Under each rear rotor of the drone a motor spins a disc that throws spray. Design the housing that holds this motor and brings the liquid to the disc.

z = 0 is the motor's lower face, z up. The motor is 36 mm across and 69.5 mm long, with three M3 threads on an 11 mm radius and a 6 mm shaft pointing down. It takes 500 W, of which perhaps 75 W become heat, and no air reaches it. The disc's vanes, at radii of 27 to 31 mm, reach up to z = -4. Its flat inner part, inside a radius of 28 mm and at z = -8.5, takes the liquid.

Above, a tapered stalk ends at z = 20.5 in a skirt with a 48 mm bore. Its two M3 screws come in from the sides at z = 27.5. An O-ring 47 × 5 seals under the skirt. The feed nipple is of stainless steel, has an 8 mm tail, 7 mm inside and 21 mm long, and carries up to 16 L/min. Quantity: 40,000 a year.

With no air on the motor, the spray has to cool it. The housing is therefore metal, die-cast in A380, and the feed runs through it.

The motor stands on a 2.5 mm floor. An 8.1 mm hole goes down through the lower corner at 40° and takes the nipple's tail, which ends over the flat part of the disc. The hole also breaks into the motor's room where wall and floor meet. With the nipple 2 mm further out, the tail would end 0.2 mm short of covering that opening, and liquid could get in. Where the nipple sits, its tail laps the floor by 1.8 mm, is glued in all round there, and ends 1.2 mm above the disc. 

The floor's underside is 1.5 mm above the disc's vanes. Above the outer wall a spigot, 47.2 to 47.8 mm across, enters the skirt. The shoulder below it leaves 4 mm for the 5 mm O-ring, a squeeze of a fifth. Two inner pads thicken the spigot to about 5 mm where the side screws need thread, and they also guide the motor's foot with 0.2 mm of room.

The lower corner would be a thick lump that casts badly. A ring groove from below, 16 mm deep, leaves walls of 1.6 to 2.2 mm, thinner at the outer lip, and 3 mm under the shoulder. If it were only 12 mm deep, a ring about 7 mm wide and 7 mm high would stay solid above it and be likely to be porous.

With the nipple 2 mm further out and the groove running all round, the feed's tail would meet only these walls and the floor's edge, about 0.9 cm² in all, across 0.05 mm of glue. With a common glue of 0.2 W/mK, 75 W would need about 200 K there, so the feed couldn't cool the motor. The tail is therefore set in a heat-conducting glue of at least 1 W/mK, which by itself brings this down to about 40 K. The nipple's 0.5 mm steel wall would add about 30 K and the liquid's film about 40 K at 16 L/min, so the housing would still be some 110 K hotter than the liquid, too hot for the motor. The groove is therefore also interrupted at the feed by a bridge 14 mm wide, so that the tail runs in metal from the outer wall to the motor's room. About 1.7 cm² touch it, and the three drops come to about 60 K. The bridge is about 7 mm thick and so likely to be porous; the glue has to fill the pores that the hole opens. The thin floor adds its own drop; even then the cooling has to be tested.

The part in FreeCAD (millimetres):

```python
"""Atomizer head. Holds the motor, and passes its heat to the feed pipe, which runs through its corner onto the disc.
Here z = 0 lies 217.5 mm above the motor's lower face."""

import FreeCAD as App
import Part
from FreeCAD import Vector
from math import cos, radians, sin, tan

DRAFT = 1
PITCH = {3: 0.5, 4: 0.7, 5: 0.8, 6: 1, 8: 1.25, 10: 1.5}
CLEAR = {3: 3.4, 4: 4.5, 5: 5.5, 6: 6.6, 8: 9, 10: 11}


def polar(r, angle, x=0, y=0):
    return x + r * cos(radians(angle)), y + r * sin(radians(angle))


def around(r, count, start=0):
    return [polar(r, start + 360 * k / count) for k in range(count)]


def bar(a, b, width, z0, z1):
    """A strip from a to b, standing from z0 to z1 and narrowing toward z1."""
    a, b = Vector(*a, 0), Vector(*b, 0)
    along = (b - a).normalize()
    across = Vector(-along.y, along.x, 0)
    wires = []
    for z, inset in ((z0, 0), (z1, abs(z1 - z0) * tan(radians(DRAFT)))):
        start = a + along * inset + Vector(0, 0, z)
        end = b - along * inset + Vector(0, 0, z)
        side = across * (width / 2 - inset)
        wires.append(Part.makePolygon([start - side, end - side, end + side, start + side, start - side]))
    return Part.makeLoft(wires, True, True)


def spun(profile):
    """A profile of (radius, height) turned about the z axis."""
    points = [Vector(r, 0, z) for r, z in profile]
    face = Part.Face(Part.makePolygon(points + points[:1]))
    return face.revolve(Vector(0, 0, 0), Vector(0, 0, 1), 360)


def hole(at, along, d, depth, mouth=()):
    r = d / 2
    tool = spun([(0, 0), *(mouth or [(r, 0)]), (r, depth), (0, depth + 0.6 * r)])
    tool.Placement = App.Placement(Vector(*at), App.Rotation(Vector(0, 0, 1), Vector(*along)))
    return tool


def tapped(at, along, m, depth):
    d = round(m - PITCH[m], 1)
    return hole(at, along, d, depth + 3 * PITCH[m], [(m / 2, 0), (m / 2, depth), (d / 2, depth)])


HEAD_TOP = -201
HEAD_FLOOR = -220
HEAD_SCREW_Z = -190
HEAD_SCREWS = (90, 270)
SPINNER_SCREWS = around(11, 3)
FEED_AT = (-35.47, 0, -208.29)                       # the pipe's tail laps the floor by 1.8, in heat-conducting glue of at least 1 W/mK
FEED_WAY = (cos(radians(40)), 0, -sin(radians(40)))
HEAD_HOLES = [tapped((*polar(24, a), HEAD_SCREW_Z), (*polar(-1, a), 0), 3, 7) for a in HEAD_SCREWS] + [hole(FEED_AT, FEED_WAY, 8.1, 28)]
machined = True

head = spun([(4, HEAD_FLOOR), (27, HEAD_FLOOR), (27.6, HEAD_FLOOR + 1.5), (28, HEAD_TOP), (23.9, HEAD_TOP), (23.6, -184), (21.4, -184), (21, HEAD_FLOOR + 2.5), (4, HEAD_FLOOR + 2.5)])
for a in HEAD_SCREWS:
    head = head.fuse(bar(polar(18.2, a), polar(22.4, a), 7.4, HEAD_FLOOR + 2, -185))

# drawn on the -x side, so that the seam falls in the bridge
groove = spun([(-22.7, HEAD_FLOOR), (-26, HEAD_FLOOR), (-25.7, HEAD_FLOOR + 16), (-23.1, HEAD_FLOOR + 16)])
groove = groove.cut(bar((-30, 0), (-20, 0), 14, HEAD_FLOOR + 17, HEAD_FLOOR - 1))   # the groove stops here, for a bridge that takes heat to the feed pipe
head = head.cut(groove)

for x, y in SPINNER_SCREWS:
    head = head.cut(Part.makeCylinder(CLEAR[3] / 2, 3, Vector(x, y, HEAD_FLOOR)))
if machined:
    for tool in HEAD_HOLES:
        head = head.cut(tool)

result = head
Part.show(result)
```
